When the printer's build chamber is pulled out, its cable stays behind with two loose plugs, one M23 and one M12. We need a recess beside the chamber's bay where the user parks them, so that they don't fall into the machine.

It sits behind the welded front frame, a 2 mm mild steel sheet with an opening 77 wide and 204 high, corners R4. Measure from the sheet's back face and the opening's edges. A 25 mm gas pipe passes 28.5 mm behind the sheet near the top right corner. A bay wall stands 11 mm to the left, a foot rail 14 mm below and a folded flange 30 mm to the right. The shut door's liner lies 10 mm in front of the sheet's front face.

The load is only the plugs and some cable. The place is dry and near room temperature. We build 1,500 a year.

The plugs need a shallow closed box behind an existing opening. It is a tray of 1.5 mm DC01 sheet, laser-cut and folded up on four sides. Mild steel lets it be welded to the frame and powder-coated with it.

- **Outline:** 83 × 210 mm outside, 3 mm beyond the opening all round. The walls' inner faces lie 1.5 mm outside the opening, so their cut edges are hidden behind the frame, where plugs and fingers can't catch on them.
- **Depth:** 22 mm, which leaves 28.5 − 22 = 6.5 mm to the gas pipe. From the tray's floor to the shut door there is 22 − 1.5 + 2 + 10 = 32.5 mm, so the M23 plug can lie on its side.
- **Corners:** the walls end 0.2 mm short of each other, with a small notch at the floor. Nothing has to be sealed here, so they stay open.

CAD program (FreeCAD, mm):

```python
"""Cable pocket. The chamber's two plugs are parked here while the chamber is out.

Measured from the floor under the middle of the printer's front: x to the right, y to the rear, z up.
The frame sheet's back face lies at y = 54; its opening spans x = 158 to 235 and z = 60 to 264.
"""

import FreeCAD as App
import Part
from FreeCAD import Vector

FRAME_T = 2
PANEL_T = 1.5
FRONT_Y = 52
FRONT_BACK = FRONT_Y + FRAME_T
CABLE_POCKET_X, CABLE_POCKET_Z = (158, 235), (60, 264)


def mid(span):
    return sum(span) / 2


def rounded_block(across, along, bottom, top, radius):
    """A block centred on the z axis, its two bottom edges along y rounded."""
    block = Part.makeBox(across, along, top - bottom, Vector(-across / 2, -along / 2, bottom))
    edges = [e for e in block.Edges
             if abs(e.CenterOfMass.z - bottom) < 1e-6
             and abs(abs(e.CenterOfMass.x) - across / 2) < 1e-6]
    return block.makeFillet(radius, edges)


def folded(across, along, depth, thickness):
    """A sheet with two sides folded up, the bends' inner radius one thickness."""
    length = along - 4 * thickness
    outer = rounded_block(across, length, 0, depth, 2 * thickness)
    inner = rounded_block(across - 2 * thickness, length + 2, thickness, depth + 1, thickness)
    sheet = outer.cut(inner)

    # Above the bends the sides reach further, almost to the corners
    reach = along - 2 * thickness - 0.4
    sides = [Part.makeBox(thickness, reach, depth - 3 * thickness, Vector(x, -reach / 2, 3 * thickness))
             for x in (-across / 2, across / 2 - thickness)]
    return sheet.multiFuse(sides)


def pan(where, width, height, depth, thickness):
    """A sheet with four sides folded up, its floor's underside on the place given."""
    tray = folded(width, height, depth, thickness)
    crosswise = folded(height, width, depth, thickness).rotated(Vector(0, 0, 0), Vector(0, 0, 1), 90)
    return tray.fuse(crosswise).removeSplitter().transformed(where.toMatrix())


deep = 22
where = App.Placement(Vector(mid(CABLE_POCKET_X), FRONT_BACK + deep, mid(CABLE_POCKET_Z)),
                      App.Rotation(Vector(1, 0, 0), 90))
pocket = pan(where, CABLE_POCKET_X[1] - CABLE_POCKET_X[0] + 6, CABLE_POCKET_Z[1] - CABLE_POCKET_Z[0] + 6, deep, PANEL_T)

result = pocket
Part.show(result)
```
